This is the right outer wall of the drive frame on a driverless pallet truck; 150 are needed a year. Measured in mm forward from the fork-side wall and up from the floor, its inner face meets a shelf (height 277 to 302, from 352 to 550 forward) and a deck plate (680 to 700, from 352 to 440 forward). On the deck plate stands a gantry foot, 1 to 2 mm inside this wall, from 354 to 440 forward. The wall stands on a castor seat whose top is at 151, from 455 to 575 forward. A 25 mm gusset on that seat meets the inner face from 502.5 to 527.5 forward, at heights 161 to 267. A skirt laps its outside, with a top edge that rises from about 166 at the rear to 240 at 570 forward. A plastic front cover tucks inside it; that cover's rear rim runs from (582, 151) to (498, 680). Behind it a battery bay rises and falls. The bay's front wall comes as near as 326.5 forward, and fingers need a 25 mm gap there; its side plates pass outside this wall, 4 mm clear of it, and reach about 361 forward. Inside, a lift link swings up and down 32 mm from this wall, from about 357 to 569 forward, at heights 444 to 611. The deck is at about 810. The castor may push up with 5.4 kN, and the motors inside need air.

The wall has to carry a castor, close the frame and let heat out. It is one flat piece of 12 mm S355, laser-cut and welded to shelf, deck plate, seat, gusset and skirt, since nothing that it meets asks for a bend.

The rear edge stands at 352, which leaves 25.5 mm to the moving bay's front wall. The bay's side plates pass 4 mm outside, too close for a finger to get in. The bottom edge sits on the castor seat at 151, so the seat bears directly on the plate. The front edge leans back in soft curves and overlaps the cover's rim all the way up, by 16 mm at the bottom and about 60 mm higher up, so no raw plastic edge shows. The top ends level with the deck at 810.

Nine upper slots, 8 mm wide, and four lower ones, 9 mm wide, give about 54 cm² of vent and keep hands out. The upper row starts at 658. Started 54 mm higher, it would leave only about 49 cm² open: the top slot would face the gantry foot, the second would lie across the deck plate's edge, and the third would run up to the seam under that plate. The lower row starts at 262, which leaves 10.5 mm for the weld under the shelf; 6 mm higher, it would leave just 4.5 mm. Six of the upper slots face the swinging lift link, though. The link is 44 mm in from the wall's outer face, where ISO 13857 asks 80 mm behind a 9 mm slot but only 20 mm behind one of 8 mm. So the upper slots are 8 mm wide and 40 mm long; each has the same 3.1 cm² as one of 9 by 36 mm. Two 10 mm holes hold the plate down while its edges are broken on both faces; the skirt hides the lower one.

The part in CadQuery (millimetres):

```python
"""Frame side."""

import cadquery as cq

PLATE = 12
FRAME_X = 352
FRAME_TOP = 810
FRAME_BOTTOM = 151
VENT_W = 9
LINK_VENT = (40, 8)  # no wider: the lift link swings 44 behind the outer face (ISO 13857)
SIDE_HOLE, SIDE_HOLE_D = (410, 754), 10
SIDE_TOOLING = (560, 180)
SKIRT_X = 598


def outline(*corners):
    """A plate through corners (x, z), rounded where a radius follows."""
    plate = cq.Workplane("XZ").polyline([c[:2] for c in corners]).close().extrude(PLATE / 2, both=True)
    for x, z, *radius in corners:
        if radius:
            plate = plate.edges(cq.selectors.NearestToPointSelector((x, 0, z))).fillet(radius[0])
    return plate


part = outline((FRAME_X, FRAME_BOTTOM), (SKIRT_X, FRAME_BOTTOM), (SKIRT_X, 440, 1100), (554, 680, 400), (506, FRAME_TOP, 55), (FRAME_X, FRAME_TOP, 4))

cuts = (
    cq.Workplane("XZ")
    .pushPoints([(426 + 2 * k, 658 - 18 * k) for k in range(9)])
    .slot2D(*LINK_VENT)
    .pushPoints([(446, 262 - 17 * k) for k in range(4)])
    .slot2D(76, VENT_W)
    .pushPoints([SIDE_HOLE, SIDE_TOOLING])
    .circle(SIDE_HOLE_D / 2)
    .extrude(PLATE, both=True)
)

result = part.cut(cuts)
```
